Please design the piece that hangs the right-hand gearmotor on a cart's leg. We build one this year.

Datum: the centre of the upright leg, 25.4 mm square, at axle height. The gearmotor's mounting face is 25 mm inboard and looks outboard. Its output axis is 85 mm forward and 242.5 mm up. A nose of 59 mm diameter and 33 mm length surrounds the output. Three M8 lugs lie at (-42, -95), (64, 30) and (30, -122) mm from that axis, forward and up.

The chain runs 31 mm outboard of the datum and pulls down with up to 2.2 kN. The motor must move 6 mm up and down to tension it. A 25 by 6 mm flat bar stands upright on the leg's front, welded there from 120 to 250 mm up; its inboard edge is 20 mm inboard of the datum. Use it. Expect mud and rain.

The chain pulls 56 mm outboard of the motor's mounting face, so it tries to peel the bracket off the leg as well as drag it down. One 5 mm S235 plate, laser cut and bent once, does the job without tooling.

The flange, 33 mm wide and 178 mm tall, lies on the back of the leg. It stops 4.7 mm short of the leg's outer edge, which leaves a ledge for the weld. The web runs forward past the leg, flat against the edge of the given bar. With a weld there too, it is held both behind and in front of the leg, and the pull cannot open the bend.

The window for the nose is 61 mm wide, 1 mm clear on each side. It and the three 9 mm bolt slots are all stretched by 12 mm vertically, which gives the 6 mm each way. The web's free corners are rounded by 12 mm. It is painted with the frame.

The part in CadQuery (millimetres):

```python
"""Right motor bracket. Its flange lies on the back of the leg; x = 0 is the face for the gearbox.

x points outboard, y forward from the leg's centre, z up from the ground. The brief's datum lies at (25, 0, 280).
"""

from math import asin, cos, hypot, pi, radians, sin
import cadquery as cq

CLEAR = {5: 5.5, 6: 6.6, 8: 9, 10: 11}  # clearance holes
TUBE = 25.4
HALF = TUBE / 2
DOUBLER = (25, 6)
TYRE_R = 280
BLOCK_H = 36.5
AXLE_Y, AXLE_Z = HALF + DOUBLER[1] + BLOCK_H, TYRE_R
PITCH = 9.525
SMALL_TEETH = 13
LARGE_TEETH = 60
LINKS = 90


def pitch_radius(teeth):
    return PITCH / 2 / sin(pi / teeth)


def chain_centres():
    """The distance of the two sprockets at which the chain closes."""
    step, centres = pitch_radius(LARGE_TEETH) - pitch_radius(SMALL_TEETH), LINKS * PITCH / 3
    for _ in range(20):
        wrap = (LARGE_TEETH + SMALL_TEETH) / 2 + (LARGE_TEETH - SMALL_TEETH) * asin(step / centres) / pi
        centres = hypot((LINKS - wrap) * PITCH / 2, step)
    return centres


CENTRES, CHAIN_LEAN = chain_centres(), 7
MOTOR_X = 460  # the gearbox's mounting face, from the cart's middle
MOTOR_Y, MOTOR_Z = AXLE_Y + CENTRES * sin(radians(CHAIN_LEAN)), AXLE_Z + CENTRES * cos(radians(CHAIN_LEAN))
NOSE_D = 59
CASE_LUGS = [(-42, -95), (64, 30), (30, -122)]
PLATE_T, BRACKET_BEND_R, BRACKET_FLANGE_X, BRACKET_ZS = 5, 6, 493, (352, 530)
BRACKET_FRONT, BRACKET_LOW, BRACKET_TOP = 166, 383, 578  # the web's edges beside the gearbox
BRACKET_WEB = [(24, BRACKET_ZS[0]), (40, BRACKET_LOW), (BRACKET_FRONT, BRACKET_LOW), (BRACKET_FRONT, BRACKET_TOP), (45, BRACKET_TOP), (10, BRACKET_ZS[1])]  # y, z
TENSION, NOSE_WINDOW = 12, NOSE_D + 2  # slots to tension the chain


def angle_section(leg_x, leg_y, thickness, radius, length):
    """Sheet with one square bend: the outer corner at the origin, the legs along +x and +y."""
    return (
        cq.Workplane("XY")
        .polyline([(0, 0), (leg_x, 0), (leg_x, thickness), (thickness, thickness), (thickness, leg_y), (0, leg_y)])
        .close()
        .extrude(length)
        .edges(cq.selectors.NearestToPointSelector((0, 0, length / 2)))
        .fillet(radius + thickness)
        .edges(cq.selectors.NearestToPointSelector((thickness, thickness, length / 2)))
        .fillet(radius)
    )


BRACKET_Y = -HALF - PLATE_T  # the outside of its flange, behind the leg


def bracket_web(rear_y, width):
    """The motor bracket's web in y and z, forward of rear_y: a window for the gearbox's nose and three slots."""
    slots = (
        cq.Workplane("YZ", origin=(0, MOTOR_Y, MOTOR_Z))
        .slot2D(TENSION + NOSE_WINDOW, NOSE_WINDOW, 90)
        .pushPoints(CASE_LUGS)
        .slot2D(TENSION + CLEAR[8], CLEAR[8], 90)
        .extrude(width)
    )
    return (
        cq.Workplane("YZ")
        .polyline([(rear_y, BRACKET_ZS[0]), *BRACKET_WEB, (rear_y, BRACKET_ZS[1])])
        .close()
        .extrude(width)
        .edges("|X and (not <Y)")
        .fillet(12)
        .cut(slots)
    )


flange = BRACKET_FLANGE_X - MOTOR_X
result = (
    angle_section(flange, BRACKET_FRONT - BRACKET_Y, PLATE_T, BRACKET_BEND_R, BRACKET_TOP - BRACKET_ZS[0])
    .translate((0, BRACKET_Y, BRACKET_ZS[0]))
    .intersect(bracket_web(BRACKET_Y, flange))
)
```
